The turntable swivels a palletizing arm about its vertical axis and carries both shoulder drives. Measured from where that axis meets the base plane, it sits at height 220 mm on a reducer case with a 310 pilot and twelve M12 on a 340 circle, and a Ø280 gear turns inside it between 285 and 310. At 260 forward and 740 up, two reducers face each other on a horizontal axis; they seat 170 either side of the middle, on 284 pilots with sixteen M12 on 304 circles, and their flanges are Ø325. The two links that swing between them need 244 of width. The swivel motor stands 170 from the vertical axis, a Ø40 stop pin hangs 300 in front of it, and a Ø40 rod pin is held at 0 forward, 885 up and 218 to one side. The motor stands 120 back and 120 to the other side, on an adapter that seats at 350 with a 90 pilot and four M8 on a 180 circle. A Ø65 cable tube comes up the vertical axis through a shaft seal, and two cable brackets are screwed to the table with M6. Four Ø25 pins, two in each cheek, carry the buffers that stop the links at the ends of their swing. Each shoulder drive peaks at 7,000 N m. It works indoors, thirty a year.

Three reducers must keep their positions to each other, so one stiff piece carries them all. At thirty a year that is a sand casting in grey iron, poured on its side, with cores for the drum and for the gap between the cheeks.

The gear room is Ø296 and ends at 316, which leaves the gear 8 mm round it and 6 above. Each cheek is 83 deep. A pocket from inside thins it to a 38 mm wall with a rim, but a solid ring stays round each reducer for its threads. At peak torque each of the sixteen screws there sees 7,000 / 0.152 / 16 = 2.9 kN, which friction under the flange carries.

The reducer seats are bored from outside, so the reducers go in after the links. The cheeks end in flats at 947, on which the casting stands while its skirt is machined. Separate bosses take the swivel motor, the stop pin and the rod pin.

CAD program (FreeCAD, mm):

```python
"""Turntable."""

import math

import FreeCAD as App
import Part
from FreeCAD import Vector

SHOULDER_X, SHOULDER_H = 260, 740  # axes 2 and 3, from axis 1 and the base plane
REAR_PIN = (-260, 145)
STOCK, DRAFT, LEAD = 3, 1.5, 0.5  # machining stock on castings, their draft, lead-in chamfers
RAMP, RAMP_ANGLE = 3, 20  # the lead-in of a bore that an O-ring enters, ISO 3601-2
PITCH = {3: 0.5, 4: 0.7, 5: 0.8, 6: 1, 8: 1.25, 10: 1.5, 12: 1.75, 16: 2, 20: 2.5}
CLEAR = {3: 3.4, 4: 4.5, 5: 5.5, 6: 6.6, 8: 9, 10: 11, 12: 13.5, 16: 17.5, 20: 22}
DRILL_POINT = 118
PX, NX, PY, NY, PZ, NZ = Vector(1, 0, 0), Vector(-1, 0, 0), Vector(0, 1, 0), Vector(0, -1, 0), Vector(0, 0, 1), Vector(0, 0, -1)


def spun(points, at=(0, 0, 0), way=PZ):
    """The body that a half section of points (r, z) sweeps about the axis through at."""
    corners = [Vector(r, 0, z) for r, z in points]
    body = Part.Face(Part.makePolygon(corners + corners[:1])).revolve(Vector(), PZ, 360)
    body.Placement = App.Placement(Vector(at), App.Rotation(PZ, way))
    return body


def faced(at, way, d):
    """A round pad that loses its stock."""
    return [spun([(0, -STOCK - 0.5), (d / 2, -STOCK - 0.5), (d / 2, 0), (0, 0)], at, way)]


def seat(at, way, d, depth):
    """A bored seat with a lead-in, in a hole that was cored or cut before."""
    r = d / 2
    return [spun([(0, 0), (r + LEAD, 0), (r, LEAD), (r, depth), (0, depth)], at, way)]


def sealed_seat(at, way, d, depth):
    """A seat whose lead-in is a ramp that begins outside the O-ring."""
    r = d / 2
    return [spun([(0, 0), (r + RAMP * math.tan(math.radians(RAMP_ANGLE)), 0), (r, RAMP), (r, depth), (0, depth)], at, way)]


def drill_end(drill, depth):
    """The end of a drilled hole whose full diameter goes to depth."""
    return [(drill / 2, depth), (0, depth + drill / 2 / math.tan(math.radians(DRILL_POINT / 2)))]


def drilled(places, way, d, depth):
    return [spun([(0, 0), (d / 2, 0), *drill_end(d, depth)], at, way) for at in places]


def zero_mark(at, way):
    """A dimple that faces its twin on the next link when the axis stands at zero; the encoder's turn count is set by them"""
    return drilled([Vector(at) - way], way, 4, 2.5)


def reamed(places, way, d, depth):
    drill = d - 0.3
    return [spun([(0, 0), (d / 2, 0), (d / 2, depth), (drill / 2, depth), *drill_end(drill, depth + 0.5)], at, way) for at in places]


def tapped(places, way, size, depth):
    drill = round((size - PITCH[size]) * 10 + 0.01) / 10
    return [spun([(0, 0), (size / 2, 0), (size / 2, depth), (drill / 2, depth), *drill_end(drill, depth + 3 * PITCH[size])], at, way) for at in places]


def clamping(places, way, depth):
    """Small holes by which a casting is screwed down for machining"""
    return drilled(places, way, CLEAR[6], depth)


def machine(part, *cuts):
    """Takes the features out of the part."""
    for tools in cuts:
        part = part.cut(tools)
    return part


def circle_of(count, pcd, centre, y_dir=PY):
    turns = [math.radians(360 * k / count) for k in range(count)]
    return [Vector(centre) + (PX * math.cos(t) + y_dir * math.sin(t)) * (pcd / 2) for t in turns]


def polar(r, degrees):
    return r * math.cos(math.radians(degrees)), r * math.sin(math.radians(degrees))


def outline(points, radius, z):
    """A wire through the points at the height z, with its corners rounded."""
    corners = [Vector(x, y, z) for x, y in points]
    arcs = []
    for before, corner, after in zip(corners[-1:] + corners[:-1], corners, corners[1:] + corners[:1]):
        back, on = (before - corner).normalize(), (after - corner).normalize()
        half = back.getAngle(on) / 2
        length = radius / math.tan(half)
        middle = corner + (back + on).normalize() * (radius / math.sin(half) - radius)
        arcs.append((corner + back * length, middle, corner + on * length))
    edges = []
    for arc, following in zip(arcs, arcs[1:] + arcs[:1]):
        edges += [Part.Arc(*arc).toShape(), Part.LineSegment(arc[2], following[0]).toShape()]
    return Part.Wire(edges)


def belted(discs, y):
    """The upright face at y inside a band stretched round the discs (x, z, r), given anticlockwise."""
    turns = []
    for (x0, z0, r0), (x1, z1, r1) in zip(discs, discs[1:] + discs[:1]):
        turns.append(math.atan2(z1 - z0, x1 - x0) - math.acos((r0 - r1) / math.hypot(x1 - x0, z1 - z0)))

    def rim(disc, turn):
        x, z, r = disc
        return Vector(x + r * math.cos(turn), y, z + r * math.sin(turn))

    edges = []
    for k, disc in enumerate(discs):
        start, end = turns[k - 1], turns[k]
        middle = start + (end - start) % (2 * math.pi) / 2
        following = discs[(k + 1) % len(discs)]
        edges += [Part.Arc(rim(disc, start), rim(disc, middle), rim(disc, end)).toShape(),
                  Part.LineSegment(rim(disc, end), rim(following, end)).toShape()]
    return Part.Face(Part.Wire(edges))


def boss(at, r, z0, z1, widest):
    """A round cast boss along Z, with draft away from the height widest."""
    lean = math.tan(math.radians(DRAFT))
    return Part.makeCone(r - lean * abs(z0 - widest), r - lean * abs(z1 - widest), z1 - z0, Vector(*at, z0))


def horn_boss(r, y0, y1, widest):
    """A boss on the horn's axis, at distances from the middle towards -Y."""
    return boss(HORN, r, y0, y1, widest).rotated(Vector(), PX, 90)


SKIRT_R, SKIRT_Z, TABLE_Z, GEAR_ROOM_Z, GEAR_ROOM_D = 225, 220, 345, 316, 296
CHEEK_IN, CHEEK_OUT, CHEEK_R, CHEEK_FOOT_Z, HORN_Y, HORN_R = 122, 205, 212, 410, 218, 48
CASE_1_PILOT = 310
CASE_1_PCD = 340
CASE_1_T = 30
CASE_PILOT = 284
CASE_PCD = 304
CASE_FLANGE = 325
CASE_SEAT_Y = 170
MODULE = 2.5
PINION_TEETH = 26
GEAR_TEETH = 110
MOTOR_1_TURN = 135
MOTOR_1_AT, MOTOR_1_Z, ADAPTER_D, ADAPTER_PCD, ADAPTER_PILOT = polar(MODULE * (PINION_TEETH + GEAR_TEETH) / 2, MOTOR_1_TURN), 350, 204, 180, 90
PIN_D, PIN_DEPTH, STOP_PIN_X, STOP_PIN_D, STOP_BOSS_Z, STOP_BOSS_R, STOP_PIN_DEPTH = 40, 38, 300, 40, 302, 42, 60
DEEP_PIN_BOSS = 46
PIN_POCKET_R = 31
CHEEK_TOP = SHOULDER_H + CHEEK_R - 5  # a flat to stand on while the skirt is machined
CHEEK_WINDOW = [(220, 480, 27), (315, 470, 27)]
HORN = (SHOULDER_X + REAR_PIN[0], SHOULDER_H + REAR_PIN[1])
BUFFERS = [(-1, polar(186, 237.5)), (-1, polar(186, 22)), (1, polar(186, 149)), (1, (165, -192))]
BUFFER_PIN_D = 25
BUFFER_PLACES = {s: [(SHOULDER_X + x, s * CHEEK_OUT, SHOULDER_H + z) for side, (x, z) in BUFFERS if side == s] for s in (-1, 1)}
BUFFER_HOLES = [reamed(BUFFER_PLACES[s], Vector(0, -s, 0), BUFFER_PIN_D, CHEEK_OUT - CHEEK_IN + 1) for s in (-1, 1)]
TURNTABLE_MARKS = [zero_mark((0, SKIRT_R - 12, SKIRT_Z + 8), NY), zero_mark((SHOULDER_X + 33, CHEEK_IN + 13, CHEEK_TOP), NZ), zero_mark((-29, -CHEEK_IN - 13, SHOULDER_H + 48), PX)]
CASE_1_BOLTS = tapped(circle_of(12, CASE_1_PCD, (0, 0, SKIRT_Z)), PZ, 12, 24)
ADAPTER_TAPS = tapped(circle_of(4, ADAPTER_PCD, (*MOTOR_1_AT, MOTOR_1_Z)), NZ, 8, 16)
GREASE_PORTS = tapped([(*polar(115, turn), TABLE_Z + 2) for turn in (20, 190, 245, 315)], NZ, 10, TABLE_Z - GEAR_ROOM_Z + 6)
STOP_PIN_AT = (STOP_PIN_X, 0, STOP_BOSS_Z)
STOP_PIN_SEAT = seat(STOP_PIN_AT, PZ, STOP_PIN_D, STOP_PIN_DEPTH)
STOP_PIN_LOCK = tapped([(STOP_PIN_X + STOP_BOSS_R - 1, 0, STOP_BOSS_Z + 15)], NX, 10, STOP_BOSS_R - STOP_PIN_D / 2 + 3)  # for a set screw that keeps the pin from dropping
KNOCK_OUT = drilled([STOP_PIN_AT], PZ, CLEAR[10], 84)  # for a punch behind the stop pin
LIP_CLAMPING = clamping([(375, 0, 378)], PZ, 44)
HARNESS_GRIP, ARM_LINE_GRIP, GRIP_SCREWS_X, GRIP_SCREWS_Y = (0, 0, 430), (5, 80, 660), 78, (-20, 20)
GRIP_TAPS = tapped([(GRIP_SCREWS_X, y + v, TABLE_Z + 2) for _, y, _ in (HARNESS_GRIP, ARM_LINE_GRIP) for v in GRIP_SCREWS_Y], NZ, 6, 17)
CHEEK_CLAMPING = [clamping([(x, s * CHEEK_OUT, z) for x, z in ((120, 440), (105, 550), (385, 460), (395, 560))], Vector(0, -s, 0), CHEEK_OUT - CHEEK_IN + 1) for s in (-1, 1)]
TURNTABLE_CUTS = [faced((0, 0, SKIRT_Z), PZ, 2 * SKIRT_R - 6), sealed_seat((0, 0, SKIRT_Z), PZ, CASE_1_PILOT, CASE_1_T + 1), CASE_1_BOLTS, *BUFFER_HOLES, *TURNTABLE_MARKS,
                  seat((0, 0, GEAR_ROOM_Z), PZ, 85, 12), STOP_PIN_SEAT, STOP_PIN_LOCK, GRIP_TAPS,
                  faced((*MOTOR_1_AT, MOTOR_1_Z), NZ, ADAPTER_D + 4), seat((*MOTOR_1_AT, MOTOR_1_Z), NZ, ADAPTER_PILOT, 10), ADAPTER_TAPS, GREASE_PORTS,
                  *(cut for s in (-1, 1) for cut in (
                      seat((SHOULDER_X, s * CHEEK_OUT, SHOULDER_H), Vector(0, -s, 0), CASE_FLANGE + 5, CHEEK_OUT - CASE_SEAT_Y),
                      seat((SHOULDER_X, s * CASE_SEAT_Y, SHOULDER_H), Vector(0, -s, 0), CASE_PILOT, CASE_SEAT_Y - CHEEK_IN + 1),
                      tapped(circle_of(16, CASE_PCD, (SHOULDER_X, s * CASE_SEAT_Y, SHOULDER_H), PZ), Vector(0, -s, 0), 12, 26))),
                  faced((HORN[0], -HORN_Y, HORN[1]), PY, 2 * HORN_R + 4), seat((HORN[0], -HORN_Y, HORN[1]), PY, PIN_D, PIN_DEPTH + 2)]


def cheek_face(side, y, inset=0):
    """A cheek's outline; the one on the rods' side carries the horn."""
    horn = [(*HORN, HORN_R + 2 - inset)] if side < 0 else []
    return belted([(392, CHEEK_FOOT_Z + 22, 50 - inset), (SHOULDER_X, SHOULDER_H, CHEEK_R - inset), *horn, (110 if horn else 75, CHEEK_FOOT_Z - 20, 45 - inset)], y)


def cheek_body(side, start, depth, draft, inset=0):
    """A cheek's outline drawn outwards with draft, flat at the top."""
    wires = []
    for out in (0, depth):
        lean = out * math.tan(math.radians(draft))
        above = Part.makeBox(1000, 1000, 100, Vector(-300, -500, CHEEK_TOP - lean))
        face = cheek_face(side, side * (start + out), inset + lean).cut(above)
        wires.append(face.Faces[0].OuterWire)
    return Part.makeLoft(wires, True, True)


def turntable_outer():
    table = spun([(0, SKIRT_Z - STOCK), (SKIRT_R - 12, SKIRT_Z - STOCK), (SKIRT_R - 12, 244), (SKIRT_R - 6, 248), (SKIRT_R - 6, 264), (SKIRT_R, 270), (SKIRT_R, TABLE_Z - 12), (SKIRT_R - 4, TABLE_Z - 3), (SKIRT_R - 13, TABLE_Z), (0, TABLE_Z)])
    table = table.fuse(Part.makeLoft([outline([(20, -150), (212, -70), (212, 70), (20, 150)], 30, 276), outline([(30, -200), (416, -200), (416, 200), (30, 200)], 30, CHEEK_FOOT_Z)], True, True))
    gap = [Vector(x, -CHEEK_IN - 1, z) for x, z in ((0, TABLE_Z + 2), (240, TABLE_Z + 2), (420, CHEEK_FOOT_Z + 30), (0, CHEEK_FOOT_Z + 30))]
    table = table.cut(Part.Face(Part.makePolygon(gap + gap[:1])).extrude(Vector(0, 2 * (CHEEK_IN + 1), 0)))
    for side in (-1, 1):
        cheek = cheek_body(side, CHEEK_IN, CHEEK_OUT - CHEEK_IN, DRAFT)
        outside = max(cheek.Faces, key=lambda face: side * face.CenterOfMass.y)
        table = table.fuse(cheek.makeFillet(12, outside.Edges))
    table = table.fuse(horn_boss(HORN_R - 3, CHEEK_OUT - 20, HORN_Y + STOCK, 0))
    table = table.fuse(boss(MOTOR_1_AT, ADAPTER_D / 2, 262, MOTOR_1_Z + STOCK, 262))
    table = table.fuse(boss((STOP_PIN_X, 0), STOP_BOSS_R, STOP_BOSS_Z, 372, 372))
    return table.removeSplitter()


def turntable_room():
    room = spun([(0, SKIRT_Z - 40), (GEAR_ROOM_D / 2, SKIRT_Z - 40), (GEAR_ROOM_D / 2, GEAR_ROOM_Z), (36, GEAR_ROOM_Z), (36, TABLE_Z + 20), (0, TABLE_Z + 20)])
    room = room.fuse(Part.makeCylinder((ADAPTER_PILOT - 6) / 2, MOTOR_1_Z + 20 - 278, Vector(*MOTOR_1_AT, 278)))
    for side in (-1, 1):
        shoulder, out = Vector(SHOULDER_X, 0, SHOULDER_H), Vector(0, side, 0)
        pocket = cheek_body(side, CHEEK_IN - 1, 46, 3, 26)
        pin_bosses = [Part.makeCone(24, 28, 200, Vector(x, 0, z), out) for x, _, z in BUFFER_PLACES[side]]
        for kept in (Part.makeCone(CASE_FLANGE / 2 + 8, CASE_FLANGE / 2 + 12, 200, shoulder, out), horn_boss(HORN_R, 0, 200, 200), *pin_bosses):
            pocket = pocket.cut(kept)
        room = room.fuse(pocket)
        room = room.fuse(spun([(0, 100), (CASE_PILOT / 2 - STOCK, 100), (CASE_PILOT / 2 - STOCK, CASE_SEAT_Y + STOCK), (CASE_FLANGE / 2, CASE_SEAT_Y + STOCK), (CASE_FLANGE / 2, 240), (0, 240)], shoulder, out))
        room = room.fuse(belted(CHEEK_WINDOW, side * 150).extrude(out * 90))
    room = room.fuse(horn_boss(PIN_D / 2 - STOCK, 100, HORN_Y + 25, HORN_Y + 25))
    room = room.fuse(horn_boss(PIN_POCKET_R, 100, HORN_Y - DEEP_PIN_BOSS, 100))
    return room.removeSplitter()


def make_turntable():
    table = turntable_outer().cut(turntable_room())
    return machine(table, *TURNTABLE_CUTS, KNOCK_OUT, LIP_CLAMPING, *CHEEK_CLAMPING).removeSplitter()


result = make_turntable()
Part.show(result)
```
